Oil at 35 bar, tested at 53, pushes a piston away from this closed end of a cylinder, 400 of which are built a year. The tube is 50 mm inside and 60 outside, clamped by four M10 tie rods on a 53 mm square whose nuts bear on this part. The returning piston comes to rest against it 10 mm inside the tube, led by a spear 24 mm across and 16 long; a floating ring, 31 x 5, and an M8 x 1 needle must brake it over the last 12 mm. The machine's hose arrives at one side through a 3/8 taper pipe fitting, and trapped air must be let out.

At proof pressure the cover carries 5.3 x 1,963 = 10.4 kN, which the four tie rods share. Aluminium 6061-T6 is ample for that and quick to machine from solid.

The pipe port sets the thickness. Its 16.66 mm thread, centred in a 22 mm body, leaves 2.7 mm on each side. The body is 70 mm square with 10.5 mm holes for the tie rods.

A 10 mm spigot with an O-ring locates the tube and stops the piston. The blind 25 mm bore clears the spear and runs past the port's passage, so oil reaches it freely until the spear enters the ring. After that, oil leaves past the needle, which a 2.5 mm duct joins to the chamber. A second duct leads to the M6 bleed hole. A 48 mm boss on the back leaves 11 mm of metal behind the bore.

The part in CadQuery (millimetres):

```python
"""Head cover."""

import cadquery as cq

RUN = 0.06
GLAND = 2
SEAL_W = 3.15
LIP_GROOVE_W = 6
COVER = 70
COVER_R = 8
HEAD_COVER_T = 22
NECK = 5
HEAD_BOSS_D = 48
HEAD_BOSS_T = 5
TUBE_D = 60
TIE_D = 10
TIE_SQUARE = 53
CYLINDER_BORE = 50
COVER_SPIGOT = 10
SPIGOT_END = NECK + COVER_SPIGOT
SEAL_ROOT = CYLINDER_BORE - 2 * GLAND
SPEAR_D = 24
CUSHION_D = 25
CUSHION_FLOOR = 16
CUSHION_MOUTH_D = 28
RECESS_D = 44
CUSHION_GROOVE_D, CUSHION_GROOVE_Z = 32, 6  # its ring floats: it shuts to brake, and lets oil round it to start
HEAD_PORT_Y = 9.5
NEEDLE_Y = -11.5
PORT_Z = 11
BLEED_X = 11
BLEED_Z = 6
PORT_D = 16.66  # 3/8 taper pipe thread, which tightens on its flanks; drawn parallel
PORT_DEPTH = 15
PASSAGE_D = 7
BLEED_DEPTH = 13
DUCT_D = 2.5
NEEDLE_THREAD = 8
NEEDLE_THREAD_DEPTH = 13
NEEDLE_D = 6
NEEDLE_SEAT = 22
CROSS_DEPTH = 35
DUCTS = [(BLEED_X, 15), (14.5, NEEDLE_Y)]  # from the chamber to the bleed screw and to the needle
DUCT_ENDS = (BLEED_Z + 1.5, PORT_Z)

SPIGOT_D = CYLINDER_BORE - RUN
HEAD_END = HEAD_COVER_T + HEAD_BOSS_T
TUBE_SEAL_Z = NECK + COVER_SPIGOT / 2

# diameters and heights of the turned outline
OUTSIDE = [
    (SPIGOT_D - 1, -SPIGOT_END),
    (SPIGOT_D, -SPIGOT_END + 0.5),
    (SPIGOT_D, -NECK),
    (TUBE_D, -NECK),
    (TUBE_D, HEAD_COVER_T),
    (HEAD_BOSS_D, HEAD_COVER_T),
    (HEAD_BOSS_D, HEAD_END - 1),
    (HEAD_BOSS_D - 2, HEAD_END),
]
INSIDE = [
    (0, HEAD_END),
    (0, CUSHION_FLOOR),
    (CUSHION_D, CUSHION_FLOOR),
    (CUSHION_D, -CUSHION_GROOVE_Z),
    (CUSHION_MOUTH_D, -CUSHION_GROOVE_Z),
    (CUSHION_MOUTH_D, -SPIGOT_END + 1),
    (RECESS_D, -SPIGOT_END + 1),  # the recess lets the oil onto the resting piston's face
    (RECESS_D, -SPIGOT_END),
]


def ring(d, other_d, start, width):
    return (
        cq.Workplane("XY", origin=(0, 0, start))
        .circle(max(d, other_d) / 2)
        .circle(min(d, other_d) / 2)
        .extrude(width)
    )


plate = (
    cq.Workplane("XY")
    .rect(COVER, COVER)
    .extrude(HEAD_COVER_T)
    .edges("|Z")
    .fillet(COVER_R)
    .faces(">Z")
    .workplane()
    .hole(CUSHION_D)
)
turned = (
    cq.Workplane("XZ")
    .polyline([(d / 2, z) for d, z in OUTSIDE + INSIDE])
    .close()
    .revolve(360, (0, 0, 0), (0, 1, 0))
)

# For the tube's O-ring and the cushion ring.
tube_groove = ring(TUBE_D, SEAL_ROOT, -TUBE_SEAL_Z - SEAL_W / 2, SEAL_W)
cushion_groove = ring(SPEAR_D, CUSHION_GROOVE_D, -CUSHION_GROOVE_Z - LIP_GROOVE_W, LIP_GROOVE_W)

part = plate.union(turned).cut(tube_groove).cut(cushion_groove)

# tie rods
part = (
    part.copyWorkplane(cq.Workplane("XY", origin=(0, 0, HEAD_COVER_T)))
    .rarray(TIE_SQUARE, TIE_SQUARE, 2, 2)
    .hole(TIE_D + 0.5)
)

# port and needle
part = (
    part.copyWorkplane(cq.Workplane("YZ", origin=(COVER / 2, 0, 0)))
    .pushPoints([(HEAD_PORT_Y, PORT_Z)])
    .cboreHole(PASSAGE_D, PORT_D, PORT_DEPTH, CROSS_DEPTH)
    .pushPoints([(NEEDLE_Y, PORT_Z)])
    .cboreHole(NEEDLE_D, NEEDLE_THREAD, NEEDLE_THREAD_DEPTH, NEEDLE_SEAT)
    .pushPoints([(NEEDLE_Y, PORT_Z)])
    .hole(DUCT_D, CROSS_DEPTH)
)

# bleed screw
part = (
    part.copyWorkplane(cq.Workplane("ZX", origin=(0, COVER / 2, 0)))
    .pushPoints([(BLEED_Z, BLEED_X)])
    .cskHole(6, 8, 90, BLEED_DEPTH)
    .pushPoints([(BLEED_Z, BLEED_X)])
    .hole(DUCT_D, COVER / 2 - DUCTS[0][1])
)

for (x, y), end in zip(DUCTS, DUCT_ENDS):
    duct = cq.Workplane("XY", origin=(x, y, -SPIGOT_END)).circle(DUCT_D / 2).extrude(SPIGOT_END + end)
    part = part.cut(duct)

result = part
```
